Between a servo motor and the hollow reducer of a robot's base axis runs one pair of spur gears. The pinion exists; this is the wheel, 300 a year.

- Pinion: module 2, 24 teeth, 20°, 21 mm wide. Centre distance 108 mm.
- The wheel sits on the reducer's hollow input: a pilot of Ø80, a flat shoulder out to Ø106, and six M6 threads on a 92 mm circle. The shoulder is the datum, height 0.
- A bearing boss of the housing, up to Ø118, hangs down to height 16 over the wheel's middle, and the bearing in it, Ø95, to 15. The roof outside it is at 25.
- Torque on the wheel: 25 N m rated, 73 at peak, in both directions, at up to 920 rpm.
- Grease lubrication. Backlash shows at the robot's tool, so wear must stay small.

The centre distance gives the teeth: 2 × 108 / 2 − 24 = 84, so the pitch circle is 168 mm and the ratio 3.5. At peak the teeth carry 73 / 0.084 = 870 N, which is light for an 18 mm face. Wear decides the steel, not strength: 16MnCr5, turned, hobbed and case-hardened, with the bore ground afterwards so that the teeth run true.

The boss overhead shapes the rest. The web is only 8 mm thick and lies at the bottom. M6 heads on it end at height 14, 1 mm under the bearing, and the boss dips into a recess of Ø142 to 146. The rim keeps at least 8.5 mm under the tooth roots.

The bore is 80.04 mm on the Ø80 pilot. The teeth are open at both ends, so the hob runs straight through.

The part in CadQuery (millimetres):

```python
"""J1 wheel. ."""

import math
import cadquery as cq

FIT = 0.04  # play of a pilot in its bore
M6_CLEAR = 6.6
J1_WHEEL = (2, 84)  # module, teeth
BACKLASH = 0.06


def polar(r, angle):
    return r * math.cos(math.radians(angle)), r * math.sin(math.radians(angle))


def gear_outline(module, teeth):
    """Involute teeth, 20 degrees, with a tooth on +X."""
    pitch, angle = module * teeth / 2, math.radians(20)
    base, tip, root = pitch * math.cos(angle), pitch + module, pitch - 1.25 * module

    def involute(r):
        a = math.acos(min(base / r, 1))
        return math.tan(a) - a

    def half(r):
        return math.degrees((math.pi * module / 2 - BACKLASH) / (2 * pitch) + involute(pitch) - involute(r))

    # the root circle lies outside the base circle, so the flanks are involute all the way
    radii = [root + (tip - root) * f for f in (0, 0.15, 0.4, 0.7, 1)]
    step = 360 / teeth
    wire = cq.Workplane("XY").moveTo(*polar(root, -half(root)))
    for k in range(teeth):
        mid = k * step
        rising = [polar(r, mid - half(r)) for r in radii]
        falling = [polar(r, mid + half(r)) for r in reversed(radii)]
        wire = (
            wire.spline(rising[1:], includeCurrent=True)
            .threePointArc(polar(tip, mid), falling[0])
            .spline(falling[1:], includeCurrent=True)
            .threePointArc(polar(root, mid + step / 2), polar(root, mid + step - half(root)))
        )
    return wire.close()


def tip_d(module, teeth):
    return module * (teeth + 2)


J1_WHEEL_T, J1_WHEEL_WEB, J1_HUB_PILOT, J1_WHEEL_HOLES_PCD = 18, 8, 80, 92

d, t = tip_d(*J1_WHEEL), J1_WHEEL_T

# (diameter, height); the outer chamfers run on past the tooth tips
outside = [(d - 1.6, 0), (d + 2, 1.8), (d + 2, t - 1.8), (d - 1.6, t)]
inside = [(J1_HUB_PILOT + 1.6, 0), (J1_HUB_PILOT + FIT, 0.8), (J1_HUB_PILOT + FIT, J1_WHEEL_WEB), (142, J1_WHEEL_WEB), (146, t)]

blank = (
    cq.Workplane("XZ")
    .polyline([(dia / 2, h) for dia, h in outside + inside[::-1]])
    .close()
    .revolve(360, (0, 0, 0), (0, 1, 0))
    .copyWorkplane(cq.Workplane("XY", origin=(0, 0, J1_WHEEL_WEB)))
    .polarArray(J1_WHEEL_HOLES_PCD / 2, 0, 360, 6)
    .hole(M6_CLEAR)
)

result = gear_outline(*J1_WHEEL).extrude(t).intersect(blank)
```
